Left front spar of a high wing whose left half also carries two rotor booms; left is as seen from ahead. Two needed a year.

Datum: the aircraft's centre line, at wing-root height; x outboard, z up, in mm. The spar runs from x 6 to 2,930 and rises at 2.4°.

- Height available: 152 at the root, 81 at the tip.
- Root joiner: M10 bolts at x 35, 95, 155 and 245, z -45 and +33.
- Boom lugs: M8 bolts at x 1,054, 1,096, 1,144, 1,186 (z -1), and x 2,724, 2,766, 2,814, 2,856 (z +81).
- Thin covers are bonded on top and bottom, falling aft at 9° and 3°. Each takes eight 4.8 rivets, 38 behind the spar's front face.
- Two sensor leads pass through at x 366 and 1,366.
- Bending: 5.2 kN m at x 295.
- The rear spar stands 301 behind.

The spar needs a deep web and flanges to which the covers can be riveted. A tapered channel gives both from one sheet: 3.04 mm 6061-T6, laser-cut flat and folded. An extrusion would not taper.

The flanges are 60 mm wide and point aft. They lean by 9° and 3°, so the covers lie flat on them. At the first rivet holes the section modulus is about 28,600 mm³, so 5.2 kN m gives about 180 MPa against a yield near 240 MPa.

The inside bend radius is 10 mm, over three times the thickness, because hard 6061 cracks in tight folds.

Bolt holes in the web are 10.2 and 8.4 mm. Two 16 mm holes pass the sensor leads with grommets. The rivet holes are reamed to 4.97 mm together with the covers: over a row 2.3 m long, holes drilled apart would not line up.

The part in build123d (millimetres):

```python
"""Front spar left.

Outboard is -x here, and the spar is drawn level, without its rise of 2.4 degrees.
y runs aft from the wing root's leading edge; the web's front face is at y 379.5.
"""

import math
from build123d import *

GLUE = 0.1
LIGHT = 1.21
SHEET = 3.04
PLATE = 4.76
HEAVY = 19.05
SKIN = 2.2
RIVET_REAM = 4.97                             # hole for a 4.8 blind rivet where a row is reamed through both pieces: ISO 15977 asks 4.9 to 5
Y = Vector(0, 1, 0)
Z = Vector(0, 0, 1)
ORIGIN = Vector(0, 0, 0)
WING_ROOT, DIHEDRAL, INCIDENCE = (0, -160, 1497), 2.4, 5.5
WING_FOIL = {1: (((0, 0), (0.002, 0.045), (0.1, 0.1), (0.32, 0.1)), ((0.32, 0.1), (0.55, 0.1), (0.8, 0.05), (1, 0))),
             -1: (((0, 0), (0.002, -0.035), (0.1, -0.05), (0.3, -0.05)), ((0.3, -0.05), (0.55, -0.05), (0.8, -0.02), (1, 0)))}
ROOT_CHORD, KINK_X, KINK_SWEEP, KINK_CHORD, TIP_CHORD = 1150, 2950, 227, 673, 590
WING_BOLT_Y = {"front": 210, "rear": 530}
SPAR = {"front": (SHEET, 60, 10), "rear": (2.28, 40, 7)}   # thickness, flange, inside radius
SPAR_X, SPAR_SINK = (6, 2930), 7
COVER = {1: LIGHT, -1: 0.91}
COVER_SLOPE = {1: -9, -1: -3}
COVER_RIVET_X, COVER_RIVET_Y = (295, 580, 900, 1120, 1450, 1850, 2250, 2640), (38, 277)   # against peel
WEB_HOLE = 16
JOINER_BOLT_X = (35, 95, 155, 245)
JOINER_Z = {"front": (1425, 1452, 1530, 1552), "rear": (1407, 1432, 1486, 1506)}   # underside, two bolt rows, top
LUG_BOLT_X = (-66, -24, 24, 66)
LUG_BOLT_Z = 17
SPACER = {"front": 60, "rear": 41, "pod": 48}
PITOT_X = -1370
AERIAL_X = -370
BOOM_X = {"inner": 1120, "outer": 2790}
BEAM = 63.5
BEAM_Z = {"inner": 1378, "outer": 1460}                       # under the wing
SADDLE_CAP = (118, 19.05, 9.525)
SADDLE_TOP = BEAM / 2 + SADDLE_CAP[2]
FLAP_LENGTH, FLAP_FLOAT = {"aileron": 446, "rudder": 286, "elevator": 1400}, 4   # control surfaces; here they only fix where the wing's tip lies
HINGE_GAP = 2.2


def bezier(p, t):
    return p[0] * (1 - t) ** 3 + p[1] * (3 * t * (1 - t) ** 2) + p[2] * (3 * t * t * (1 - t)) + p[3] * t ** 3


def heading(p, t):
    return ((p[1] - p[0]) * (1 - t) ** 2 + (p[2] - p[1]) * (2 * t * (1 - t)) + (p[3] - p[2]) * t * t).normalized()


def solve(rising, target, low=0.0, high=1.0):
    for _ in range(26):
        mid = (low + high) / 2
        low, high = (mid, high) if rising(mid) < target else (low, mid)
    return mid


def spot(frame, *point):
    return (frame * Pos(*point)).position


def toward(frame, way):
    return spot(frame, way) - frame.position


def pierce(holes):
    """Holes (middle, way, bore, reach to each side) in the part being built."""
    add([Solid.make_cylinder(d / 2, 2 * reach, Plane(at - way * reach, z_dir=way)) for at, way, d, reach in holes], mode=Mode.SUBTRACT)


def hinge_stations(surface):
    """Where the three hinge ribs begin, and where the last one ends."""
    bay = FLAP_LENGTH[surface] + 3 * PLATE + 2 * HINGE_GAP + FLAP_FLOAT
    return 0, bay, 2 * bay, 2 * bay + PLATE


TIP_X = KINK_X + hinge_stations("aileron")[3]
TRAILING_EDGE = KINK_SWEEP + KINK_CHORD


def spar_frame(hand):
    return Pos(WING_ROOT) * Rot(0, -hand * DIHEDRAL, 0)


def chord_frame(hand):
    return spar_frame(hand) * Rot(-INCIDENCE, 0, 0)


def wing_curves(x, side):
    if x <= KINK_X:
        nose, chord = KINK_SWEEP * x / KINK_X, ROOT_CHORD + (KINK_CHORD - ROOT_CHORD) * x / KINK_X
    else:
        chord = KINK_CHORD + (TIP_CHORD - KINK_CHORD) * (x - KINK_X) / (TIP_X - KINK_X)
        nose = TRAILING_EDGE - chord
    return [[Vector(nose + u * chord, v * chord) for u, v in curve] for curve in WING_FOIL[side]]


def wing_height(x, y, side):
    """Height of the upper or lower surface in the spars' frame."""
    curves = [[p.rotate(Axis.Z, -INCIDENCE) for p in curve] for curve in wing_curves(abs(x), side)]
    curve = curves[y > curves[0][3].X]
    return bezier(curve, solve(lambda t: bezier(curve, t).X, y)).Y


def probe_seat(x):
    """Frame on the crest of the upper skin, in the chord's frame."""
    curve, beside = (wing_curves(abs(at), 1)[0] for at in (x, x + 1))
    t = solve(lambda t: -heading(curve, t).Y, -math.sin(math.radians(INCIDENCE)))
    crest, further, aft = (Vector(at, p.X, p.Y) for at, p in ((x, bezier(curve, t)), (x + 1, bezier(beside, t)), (0, heading(curve, t))))
    normal = (further - crest).cross(aft)
    return Plane(crest, aft.cross(normal), normal).location


def spar_edges(spar):
    """y of the web's outer face and of the flanges' tips, which point at the other spar."""
    way = 1 if spar == "front" else -1
    web = WING_BOLT_Y[spar] - WING_ROOT[1] + way * HEAVY / 2
    return web, web + way * SPAR[spar][1]


def box_height(x, y, side):
    """Height of the plane in which the upper or lower flanges of both spars lie."""
    webs, slope = [spar_edges(spar)[0] for spar in SPAR], math.tan(math.radians(COVER_SLOPE[side]))
    root, tip = (side * (round(min(side * (wing_height(end, web, side) - slope * (web - webs[0])) for web in webs)) - SKIN - SPAR_SINK) for end in SPAR_X)
    return root + (tip - root) * (x - SPAR_X[0]) / (SPAR_X[1] - SPAR_X[0]) + slope * (y - webs[0])


def spar_height(spar, x, side):
    return box_height(x, spar_edges(spar)[0], side)


def box_frame(hand, side):
    """Frame on that plane: x outboard from the centre line, y aft from the front web; z looks out of the box where hand and side agree."""
    front, rear = (spar_edges(spar)[0] for spar in SPAR)
    root, tip, aft = (Vector(hand * x, y, box_height(x, y, side)) for x, y in ((0, front), (SPAR_X[1], front), (0, rear)))
    return Plane(root, tip - root, (tip - root).cross(aft - root)).location


def cover_rivets(hand, side, rows=COVER_RIVET_Y):
    frame, out = box_frame(hand, side), Z * hand * side
    return [(spot(frame, Vector(x, y) + out * (GLUE + COVER[side])), toward(frame, -out), RIVET_REAM, 6) for x in COVER_RIVET_X for y in rows]


def spar_rivets(spar, hand):
    return [hole for side in COVER for hole in cover_rivets(hand, side, [COVER_RIVET_Y[spar == "rear"]])]


def lug_seat(boom, spar, hand):
    return Vector(hand * BOOM_X[boom], WING_BOLT_Y[spar], BEAM_Z[boom] + SADDLE_TOP + SPACER[spar])


def lug_bolts(boom, spar, hand):
    return [lug_seat(boom, spar, hand) + Vector(x, 0, LUG_BOLT_Z) for x in LUG_BOLT_X]


def joiner_bolts(spar, hand):
    columns = JOINER_BOLT_X if spar == "front" else JOINER_BOLT_X[::3]
    return [Vector(hand * x, WING_BOLT_Y[spar], z) for x in columns for z in JOINER_Z[spar][1:3]]


def web_hole(x):
    """Where a probe's lead passes the front spar."""
    return Vector(x, WING_BOLT_Y["front"], spot(spar_frame(1), abs(x), 0, sum(spar_height("front", abs(x), side) for side in (-1, 1)) / 2).Z)


spar = "front"
hand = -1

(thick, flange, radius), (web, tips) = SPAR[spar], spar_edges(spar)
way = Y * math.copysign(1, tips - web)

def tapered_bar(inset):
    with BuildPart() as bar:
        with Locations(Vector(hand * sum(SPAR_X) / 2, web) + way * (flange + inset)):
            Box(SPAR_X[1] - SPAR_X[0] + 2 * inset, 2 * flange, ROOT_CHORD)
        for side in COVER:
            split(bisect_by=Plane(box_frame(hand, side)).offset(-hand * side * inset), keep=Keep.BOTTOM if hand == side else Keep.TOP)
        fillet(bar.edges().group_by(Axis(ORIGIN, way))[0].sort_by(SortBy.LENGTH)[-2:], radius + thick - inset)
    return bar.part

bolts = [(p, 10.2) for p in joiner_bolts(spar, hand)] + [(p, 8.4) for boom in BOOM_X for p in lug_bolts(boom, spar, hand)]
bolts += [(web_hole(spot(chord_frame(hand) * probe_seat(x), ORIGIN).X), WEB_HOLE) for x in (PITOT_X, AERIAL_X) if x * hand > 0 and spar == "front"]
with BuildPart() as part:
    add(tapered_bar(0))
    add(tapered_bar(thick), mode=Mode.SUBTRACT)
    for side in COVER:
        with Locations(box_frame(hand, side) * Pos(Y * (tips - spar_edges("front")[0]) + way * flange)):
            Box(3 * SPAR_X[1], 2 * flange, 4 * thick, mode=Mode.SUBTRACT)
    pierce([(spot(spar_frame(hand).inverse(), p), Y, d, HEAVY) for p, d in bolts] + spar_rivets(spar, hand))

result = part.part
```
